The wearer of a therapy trigger presses one button with curled fingertips, without looking. The button must work a tiny switch inside a thin case and return by itself.

- Datum: top of the circuit board under the button's centre, z outward.
- The switch's top is at z = 1.6. It clicks after 0.15 mm of travel.
- Bare board is free 5 mm to either side of the switch, along y.
- The case's roof lies from z = 3.7 to 4.9, with an 8.8 mm hole. Under it, there is free room 7 mm around the axis.
- A strap covers the roof up to z = 7.4, with a 12 mm hole. The button must stand at least 1 mm above it.
- Operating force about 3 N; no rattle; sweat and dirt stay out.
- 20,000 a year.

One piece of silicone is button, spring and seal. Two feet, 1.6 mm across, stand on the bare board. They are 0.5 mm too long for the space, so they press a 12.2 mm flange against the roof and stop any rattle.

A central stem ends 0.2 mm above the switch. The click therefore comes 0.35 mm into the stroke, about a tenth of the feet's length; the soft feet give that much and push the button back. The force is to be tested against 3 N.

The body is 9 mm across in the 8.8 mm hole, which closes it lightly, and it tapers toward the crown. That stands 1.5 mm above the strap, where a fingertip can find it. Compression moulding suits the small, solid shape, parted at the flange's upper face.

The part in CadQuery (millimetres):

```python
"""Button. Two feet on the board press its rim under the cover; under a fingertip's 3 N they give, and the stem comes down on the switch.
Here z = 0 is the outside of the case's floor; the board's top, the brief's datum, lies at z = 3.6."""

import math
import cadquery as cq

MIRROR_T = 2.5
MODULE_H = 8.5
MODULE_WALL = 1.2
BUTTON_PROUD = 1.5
BUTTON_BOARD = (33, 21, 1)
BUTTON_BOARD_Z = 2.6
BUTTON_D = 9
PUSH_SWITCH_H, BUTTON_PLAY, BUTTON_FEET, BUTTON_FOOT_D, BUTTON_SQUEEZE = 1.6, 0.2, (-5, 5), 1.6, 0.5  # switch B3U-1000P: it clicks 0.35 into the button's stroke


def post(x, y, root, tip, d, draft=0.6):
    """A boss, or the pin that cores one, from z = root to z = tip, where it measures d."""
    length = abs(tip - root)
    return cq.Solid.makeCone(d / 2 + length * math.tan(math.radians(draft)), d / 2, length, cq.Vector(x, y, root), cq.Vector(0, 0, tip - root))


BUTTON_TOP = BUTTON_BOARD_Z + BUTTON_BOARD[2]

rim, stem, crown = MODULE_H - MODULE_WALL, BUTTON_TOP + PUSH_SWITCH_H + BUTTON_PLAY, MODULE_H + MIRROR_T + BUTTON_PROUD
r = BUTTON_D / 2
button = (
    cq.Workplane("XZ")
    .polyline([(0, stem), (1.3, stem), (1.5, MODULE_H - 0.6), (r - 1, MODULE_H - 0.6), (r - 0.9, rim - 0.7), (r + 1.6, rim - 0.7), (r + 1.6, rim), (r, rim), (r - 0.3, crown - 0.8), (r - 1.2, crown - 0.2), (0, crown)])
    .close()
    .revolve(360, (0, 0, 0), (0, 1, 0))
)
for y in BUTTON_FEET:
    button = button.union(cq.Workplane(obj=post(0, y, rim - 0.5, BUTTON_TOP - BUTTON_SQUEEZE, BUTTON_FOOT_D, 3)))

result = button
```
